Four posts hang a battery deck under a drone's body. Each spans 150.5 mm between the underside of the body's plate and the deck's upper face, on a pattern of 340 x 140 mm. From above comes an M4 screw that reaches 10 mm into the post. At the bottom an M4 stud, also 10 mm in, carries the deck and the ball rack below it.

Battery, rack and balls weigh 14.9 kg together. In a hard climb each post pulls with about 95 N. In a rough landing each takes about 18 N sideways, and the deck must not rock. Outdoor use; 800 a year.

Straight pull is trivial here; the sideways shove sets the diameter. With both ends held flat, 18 N over half the length gives 18 x 75 = 1.4 N m at each end.

A 10 mm bar of 6061 sees 14 MPa from that and moves about 0.15 mm. Its end faces matter more: an M4 tightened to about 2 kN keeps the whole foot pressed down up to roughly 3 N m (2 kN x 1.44 mm, for a foot of 9.4 mm inside the chamfer round a 4.5 mm clearance hole), twice the 1.4 N m. Beyond that one edge lifts, and at roughly 10 N m, with 5 mm from the screw's axis to the post's rim, the joint tips right over. A 6 mm post would move about 1.2 mm and tip sooner on its small foot.

The post is turned from bar to 150.5 mm, so that both ends seat square and the deck hangs level. Each end is drilled and tapped M4, 14 mm deep, which leaves room beyond the 10 mm of thread that the screw and stud use. The rims have a 0.3 mm chamfer.

The part in OpenSCAD (millimetres):

```openscad
// Deck post.

$fn = 96;

ARM_Z = 497;  // the arms' axes above the floor
BROKEN_EDGE = 0.3;
LOWER_T = 2;
PLATE_GAP = 50;
DECK_OF_FRAME = ARM_Z - PLATE_GAP / 2;  // upper face of the lower plate
LOWER_Z = DECK_OF_FRAME - LOWER_T;
DECK_T = 1.5;
DECK_Z = 318;
POST_D = 10;
POST_L = LOWER_Z - DECK_Z - DECK_T;
POST_TAP = 14;

thread = 4;
eps = 0.01;

// A round bar along z with both end edges chamfered.
module chamfered_bar(d, length, edge) {
    r = d / 2;
    rotate_extrude()
        polygon([
            [0, 0],
            [r - edge, 0],
            [r, edge],
            [r, length - edge],
            [r - edge, length],
            [0, length]
        ]);
}

difference() {
    chamfered_bar(POST_D, POST_L, BROKEN_EDGE);

    // tapped hole in each end
    translate([0, 0, -eps])
        cylinder(d = thread, h = POST_TAP + eps);
    translate([0, 0, POST_L - POST_TAP])
        cylinder(d = thread, h = POST_TAP + eps);
}
```
